- Insulates a motor coil from one flank of its steel tooth.
- Datum: motor axis and the tooth's centreline.
- Tooth flank: 2.7 mm from the centreline, from radius 19 to a flat yoke at 31.3. Inner corners have a 0.5 mm radius.
- Tooth tip: slopes away at 45° from the flank's inner end to a corner 3.7 from the centreline, at height 18.
- Yoke: runs square to the flank, as far as the joint with the next segment, 8.39 from the centreline.
- Stack: 17 mm long. Moulded insulators cover its two end faces. In the last 2 mm at each end the steel stands back 0.85 mm from the slot, and the insulators' skirts, 0.8 mm thick and 1.9 mm deep, take its place behind the liner.
- Coil: 0.45 mm enamelled wire, wound tight, 5.9 mm wide inside, so 0.25 mm is left on each flank.
- A loose 0.25 mm sheet slides in along the slot's middle plane, 15° from the tooth's centreline.
- 400 V class supply, winding up to 130 °C; potted later.
- 240,000 a year.

Only 0.25 mm is free between wire and iron, too thin to mould over a 17 mm length. PET film of that thickness withstands well over 10 kV and is good for about 130 °C. I form it hot over a ridge and trim it, so that it keeps its shape while the coil is wound.

The section follows the slot: a leg down the tip's slope, the flank, and a leg along the yoke. The creases have 0.25 mm radius inside and 0.5 outside, to lie in the iron's corners. The liner is as long as the stack, 17 mm. Both its ends lie over the insulators' skirts, so the way from the wire round the liner's end to the steel is about 2 mm long, and not just the film's 0.25 mm.

The tip leg runs about 0.85 mm past the steel corner, so that wire can't reach the edge. It still stops 0.2 mm short of the slot's middle plane, which leaves a way for the loose sheet. The yoke leg ends 8 mm from the centreline, 0.4 mm short of the joint, so it can't be pinched when the segments close.

CAD program (FreeCAD, mm):

```python
"""Slot liner."""

import math
import FreeCAD as App
import Part
from FreeCAD import Vector

SHEET, SHEETS = 0.5, 34
STACK = SHEET * SHEETS
TOOTH_WIDTH = 5.4
NECK = 19
YOKE_UNDER = 31.3
SLOT_RADIUS = 0.25  # inside the liner's creases
LINER, LINER_YOKE_REACH, LINER_TIP_LEG = 0.25, 8, 1.6


def slot_wall(back, tip_leg, reach):
    """Corners of the slot's +x wall, set back so far into the iron: down the tip's slope, at the neck, at the root, and along the yoke."""
    side, slant = TOOTH_WIDTH / 2, back * math.sqrt(0.5)
    return [Vector(side + tip_leg - slant, NECK - tip_leg - slant, 0),
            Vector(side - back, NECK - back * math.tan(math.radians(22.5)), 0),
            Vector(side - back, YOKE_UNDER + back, 0),
            Vector(reach, YOKE_UNDER + back, 0)]


def rounded_path(corners, radius):
    """Edges along the corners, with the inner corners rounded."""
    edges = []
    start = corners[0]
    for before, corner, after in zip(corners, corners[1:], corners[2:]):
        u = (before - corner).normalize()
        v = (after - corner).normalize()
        half = u.getAngle(v) / 2
        setback = radius / math.tan(half)
        first, last = corner + u * setback, corner + v * setback
        middle = corner + (u + v).normalize() * (radius / math.sin(half) - radius)
        edges.append(Part.LineSegment(start, first).toShape())
        edges.append(Part.Arc(first, middle, last).toShape())
        start = last
    edges.append(Part.LineSegment(start, corners[-1]).toShape())
    return edges


def wall_strip(back, tip_leg, reach):
    """A strip along the slot's +x wall: in the iron's place, or in front of it if back is negative."""
    wall, offset_wall = slot_wall(0, tip_leg, reach), slot_wall(back, tip_leg, reach)
    edges = rounded_path(wall, SLOT_RADIUS + LINER)
    edges.append(Part.LineSegment(wall[-1], offset_wall[-1]).toShape())
    edges += rounded_path(offset_wall[::-1], SLOT_RADIUS + LINER + back)
    edges.append(Part.LineSegment(offset_wall[0], wall[0]).toShape())
    return Part.Face(Part.Wire(edges))


def make_slot_liner():
    """Runs from one insulator to the other, over their skirts."""
    strip = wall_strip(-LINER, LINER_TIP_LEG, LINER_YOKE_REACH)
    return strip.translated(Vector(0, 0, -STACK / 2)).extrude(Vector(0, 0, STACK))


result = make_slot_liner()
Part.show(result)
```
